Design the cover for a box that protects a circuit board inside the base of a bench milling machine.

- The box's rim is 144 x 70 mm and carries a soft foam seal, which has to be pressed evenly to 2 mm.
- Four posts of 8 mm diameter set that height. They stand at ±76 mm along the box and ±34 mm across, measured from its centre, and have M3 threaded inserts 6 mm long.
- The box hangs on a profile 80 mm high, and the cover must not pass the profile's edges.
- Oil mist and chips surround it. Nothing loads it except the seal and an occasional hand.
- It is taken off to change a fuse or a plug.
- Yearly need: 200.

The lid only has to stay flat over the seal, so a plain sheet will do. The posts carry the screws and stop the lid at the right height, which leaves no need for a bent rim.

The outline is 160 x 76 mm with 4 mm corner radii, so each corner runs concentric with its 8 mm post and covers it fully. In height it stays 2 mm inside each edge of the 80 mm profile. It also reaches past the seal on all sides.

I use 2.66 mm aluminium 5052. It resists oil without a coating and stays stiff between screws 152 mm apart. Four 3.4 mm holes take M3 x 8 screws, which enter the inserts by about 5.3 mm and don't reach their ends.

Laser cutting makes outline and holes together. Tumbling takes off the edges, since hands will touch them.

CAD program (build123d, mm):

```python
"""Box lid."""

from typing import NamedTuple
from build123d import *

DOWN = (0, 0, -1)
PITCH = {3: 0.5, 4: 0.7, 5: 0.8, 6: 1.0, 8: 1.25}
CLEARANCE = {3: 3.4, 4: 4.5, 5: 5.5, 6: 6.6, 8: 9.0}
COUNTERBORE = {4: 8.0, 5: 9.5, 6: 11.0, 8: 14.0}
SUNK_HEAD = 2.24  # ISO 10642 head, in diameters
DOWEL_SLOT = 3
PANEL = 2.66
BOX_W = 144
BOX_BOSS = 8
LID_PITCH = (BOX_W + BOX_BOSS, 68)


def both(half, middle=0):
    return (middle - half, middle + half)


def spots(xs, ys, zs):
    """Every combination of the given coordinates."""
    many = lambda v: v if isinstance(v, (tuple, list)) else (v,)
    return [(x, y, z) for x in many(xs) for y in many(ys) for z in many(zs)]


class Holes(NamedTuple):
    """Like holes for screws or pins of one size. depth is the hole's, or the thread's; a blind one is drilled further by its run-out."""
    kind: str
    size: int
    mouths: list
    way: tuple
    depth: float
    seat: float = 0
    runout: float = 0
    fine: float = 0
    fit: float = 0
    along: tuple = ()

    @property
    def pitch(self):
        return self.fine or PITCH[self.size]

    @property
    def drill(self):
        return {"tapped": round(self.size - self.pitch + 0.01, 1), "reamed": self.size - 0.1}.get(self.kind, CLEARANCE[self.size])

    def places(self, sunk=0):
        return [Location(Plane(Vector(at) + Vector(self.way) * sunk, z_dir=-Vector(self.way))) for at in self.mouths]

    def seats(self, *copies):
        """Where the screws' heads bear, on each copy of the piece."""
        return [copy * place for copy in copies for place in self.places(self.seat)]


def clear(size, mouths, depth, way=DOWN):
    return Holes("clear", size, mouths, way, depth)


def sunk(size, mouths, depth, way=DOWN):
    return Holes("countersunk", size, mouths, way, depth)


def drill(table):
    """Cuts a piece's holes."""
    for holes in table.values():
        if holes.kind == "slotted":
            with BuildSketch(*[Plane(at, x_dir=holes.along, z_dir=holes.way) for at in holes.mouths]) as slots:
                SlotCenterToCenter(DOWEL_SLOT, holes.size + holes.fit)
            extrude(slots.sketch, holes.depth, dir=holes.way, mode=Mode.SUBTRACT)
            continue
        with Locations(*holes.places()):
            if holes.kind == "counterbored":
                CounterBoreHole(holes.drill / 2, COUNTERBORE[holes.size] / 2, holes.seat, holes.depth)
            elif holes.kind == "countersunk":
                CounterSinkHole(holes.drill / 2, SUNK_HEAD * holes.size / 2, holes.depth, 90)
            elif holes.kind == "reamed":
                CounterSinkHole((holes.size + holes.fit) / 2, holes.size / 2 + 0.3, holes.depth, 90)
            else:
                Hole((holes.size if holes.kind == "tapped" else holes.drill) / 2, holes.depth)
            if holes.runout:
                Hole(holes.drill / 2, holes.depth + holes.runout)


LID_HOLES = {"box": clear(3, spots(both(LID_PITCH[0] / 2), both(LID_PITCH[1] / 2), PANEL), PANEL)}

with BuildPart() as lid:
    with BuildSketch():
        RectangleRounded(*[pitch + BOX_BOSS for pitch in LID_PITCH], BOX_BOSS / 2)
    extrude(amount=PANEL)
    drill(LID_HOLES)

result = lid.part
```
